In our inspection camera the pan motor rides inside the head and walks round a gear that stands still on the fork's trunnion. That fixed gear is the part wanted, 150 a year.

The motor's pinion has 18 teeth, module 0.5, 20 degree pressure angle, and is 3 mm wide. Its axis is 18.5 mm from the trunnion's. The trunnion is 6 mm in diameter there and carries a tolerance ring, 7 mm outside and 3 mm wide, which must slip in your bore at 0.7 N m when someone twists the head by hand. Between the head's shelf and the trunnion's shoulder there is 3.5 mm of length. Pan speed is 57 degrees a second at most, in dry gas. The operator aims the lens with this gear, so keep the play small.

The centre distance gives the teeth: 2 x 18.5 / 0.5 - 18 = 56, a ratio of 3.1. The gear is 29 mm over its tips.

It is 3 mm wide, which matches pinion and tolerance ring and leaves 0.5 mm of the room free. The ring limits the load, whatever happens to the head. At 0.7 N m the tooth force is 0.7 / 0.014 = 50 N, and the root stress about 50 / (3 x 0.5 x 0.42) = 79 N/mm². Brass carries that, so hardened steel would only add cost.

C360 turns and hobs cleanly, which suits teeth this small. The blank is turned with its 7 mm bore, chamfered at both ends so that the ring enters without damage, and then hobbed. The teeth are thinned by 0.08 mm for backlash: at a 14 mm radius that adds about a third of a degree of play at the lens.

The model, in FreeCAD:

```python
"""Pan gear."""

import math
import FreeCAD as App
import Part
from FreeCAD import Vector

BACKLASH = 0.08
PAN_CLUTCH = (6, 7)
PAN_M = 0.5
PAN_GEAR_Z = 56
PAN_GEAR_W = 3
PAN_GEAR_CHAMFER = 0.3


def sin(degrees):
    return math.sin(math.radians(degrees))


def cos(degrees):
    return math.cos(math.radians(degrees))


def polar(radius, degrees):
    return Vector(radius * cos(degrees), radius * sin(degrees), 0)


UP = Vector(0, 0, 1)


def teeth(module, count, backlash=BACKLASH):
    """The outline of a 20 degree involute gear with a tooth on +x."""
    pitch = module * count / 2
    pressure = math.radians(20)
    base, root, tip = pitch * math.cos(pressure), pitch - 1.25 * module, pitch + module

    def half(r):
        angle = math.acos(min(base / r, 1))
        return math.degrees(math.pi / 2 / count - backlash / 2 / pitch + math.tan(pressure) - pressure - math.tan(angle) + angle)

    radii = (max(base, root), pitch, tip)
    edges, step = [], 360 / count
    for middle in (k * step for k in range(count)):
        if base > root:
            edges.append(Part.makeLine(polar(root, middle - half(base)), polar(base, middle - half(base))))
        edges.append(Part.Arc(*[polar(r, middle - half(r)) for r in radii]).toShape())
        edges.append(Part.Arc(*[polar(tip, middle + side * half(tip)) for side in (-1, 0, 1)]).toShape())
        edges.append(Part.Arc(*[polar(r, middle + half(r)) for r in reversed(radii)]).toShape())
        if base > root:
            edges.append(Part.makeLine(polar(base, middle + half(base)), polar(root, middle + half(base))))
        edges.append(Part.makeLine(polar(root, middle + half(radii[0])), polar(root, middle + step - half(radii[0]))))
    return Part.Face(Part.Wire(edges))


gear = teeth(PAN_M, PAN_GEAR_Z).extrude(UP * PAN_GEAR_W)
gear = gear.cut(Part.makeCylinder(PAN_CLUTCH[1] / 2, PAN_GEAR_W))

# Both rims of the bore are centred on the axis
rims = [e for e in gear.Edges if math.hypot(e.CenterOfMass.x, e.CenterOfMass.y) < 0.001]
gear = gear.makeChamfer(PAN_GEAR_CHAMFER, rims)

result = gear
Part.show(result)
```
